Four fingers on a robot's hand pick up soft food pieces about 30 mm across without bruising them, driven by air at up to 1.2 bar with a relief valve at 1.5. Each stands on a 24 x 22 mm holder (24 mm in the radial direction) whose axis is 30 mm from the hand's middle; from the holder's face rises a neck, 13 x 11 mm and 3.6 mm high, then a head, 16 x 14 mm and 2.5 mm high, through which the air comes. The tip should close inward by at least 4 mm; fingers touch food, are washed every shift and must change without tools, and 480 are used a year.

The finger should bend by itself, with no hinge pins to wash, so I make it as one hollow piece in food-grade silicone of 60 Shore A. Its deep folds would trap a core drawn through the mouth. So the back is pressed round a core that comes out through the open gripping side, after the mouth's own pin, and the gripping side is moulded by itself and vulcanised on with the same silicone. At 1.5 bar that seam carries 0.15 x 17.6 x 32.8 / 280 = 0.31 MPa, against about 7 for the silicone itself.

Three folds, 16 mm deep, cross its outer side. Under pressure the chambers between them swell and push each other apart, while the gripping side is plain and 3.3 mm thick against 1.2 mm in the folds' walls, so the finger curls inward. At 14°, a third of it at each fold, the tip closes by 7 x sin 4.7° + 7 x sin 9.3° + 10 x sin 14° = 4.1 mm; the angle is still to be tested.

Folds only 5 mm deep, with 2.2 mm walls, would fall far short of that angle. At such a fold, 1.2 bar on the 13.5 x 17.6 mm room pushes with 0.12 x 238 = 29 N, but only 1 mm off the centroid of the walls. With 8400 mm⁴ and about 3.6 MPa, the 24 mm bend by 29 x 1 x 24 / (3.6 x 8400) = 0.023 rad, or 1.3°, and the tip closes by 24 x 0.023 / 2 = 0.3 mm of the 4 mm needed.

At 16 mm, the 8 mm left beside a fold have 720 mm⁴. To bend them by 4.7° over the 3.6 mm of the fold and its two walls takes 3.6 x 720 x 0.082 / 3.6 = 59 N mm. By then each wall, 13.8 x 17.6 mm between its edges, must swell by 1.1 mm to meet the next. With a plate stiffness of 0.69 N mm it lies flat on it from (72 x 0.69 x 1.1 / 0.12)^(1/4) = 4.6 mm inside its edges. The edges carry two thirds of the push on that strip, or 3.1 mm all round. The rest, 0.12 x 7.6 x 11.4 = 10.4 N, pushes the chambers apart 11.3 mm from the centroid: 117 N mm, twice what is needed. In walls of 2.2 mm that strip would be 7.3 mm, more than half of the 13.8, so they would hardly press on each other; hence the 1.2 mm. The sum is an estimate: a trial finger must close by 4 mm at 1.2 bar and stay tight at 1.5.

The folds are only 1.2 mm wide and hold food. At every wash the finger must come off its holder and be bent inward by hand, by about 60°, so that they gape to 8 mm at the mouth and 2.7 mm at the root and can be brushed and rinsed. Their roots are rounded by 0.5 mm, which leaves no square corner where food could stick or a tear could start.

It buttons over the head. The mouth is 0.3 mm a side smaller than the neck, and the 4 mm floor is squeezed into 3.6 mm. At the relief valve's 1.5 bar, air over the head pushes the finger off with at most 0.15 x 16 x 14 = 34 N; round the head it presses the floor on the holder and seals it. The oblong mouth stops it turning.

The part in CadQuery (millimetres):

```python
"""Soft finger. Food-grade silicone, 60 Shore A: its 2.2 mm walls would balloon at 1.9 bar, and the folds' thinner walls are held by lying on each other. The air presses its floor on the holder and so seals it."""

import cadquery as cq

FINGER_W = 22
FINGER_T = 24
FINGER_L = 39
STEM = (13, 11, 3.6)
FINGER_FLOOR = 4
FINGER_GRIP = 0.3


def oblong(w, h, radius, length, z=0):
    return (
        cq.Workplane("XY", origin=(0, 0, z))
        .box(w, h, length, centered=(True, True, False))
        .edges("|Z")
        .fillet(radius)
    )


FOLDS, FOLD_W, FOLD_DEPTH, FINGER_WALL = (15, 22, 29), 1.2, 16, 2.2  # the folds across the finger's back (+x): under pressure the chambers between them swell and push each other apart
FOLD_WALL, FOLD_R = 1.2, 0.5  # the folds' thinner walls, and the radius at their roots


def finger_body(wall=0):
    x, tip = FINGER_T / 2 - wall, FINGER_L - wall
    side = [(-x + wall / 2, 0), (x, 0), (x, tip - 5), (x - 7, tip), (-x + wall / 2, tip)]
    body = (
        cq.Workplane("XZ")
        .polyline(side)
        .close()
        .extrude(FINGER_W, both=True)
        .intersect(
            oblong(
                FINGER_T - 2 * wall + 0.01 * bool(wall),
                FINGER_W - 2 * wall,
                4 - wall,
                FINGER_L + 1,
                FINGER_FLOOR * bool(wall),
            )
        )
    )
    fold = FOLD_WALL * bool(wall)
    root, half, r = FINGER_T / 2 - FOLD_DEPTH - fold, FOLD_W / 2 + fold, FOLD_R + fold
    slit = (
        cq.Workplane("XY", origin=(root, 0, 0))
        .box(FINGER_T - root, 2 * FINGER_W, 2 * half, centered=(False, True, True))
        .edges("|Y and <X")
        .fillet(r)
    )
    for z in FOLDS:
        body = body.cut(slit.translate((0, 0, z)))
    return body


def finger_room(past=0):
    mouth = oblong(
        STEM[0] - 2 * FINGER_GRIP,
        STEM[1] - 2 * FINGER_GRIP,
        3 - FINGER_GRIP,
        past + FINGER_FLOOR + 0.5,
        -past,
    )
    return finger_body(FINGER_WALL).union(mouth)


# The gripping side (-x), 3.3 thick, is moulded by itself and vulcanised on.
result = finger_body().cut(finger_room(1))
```
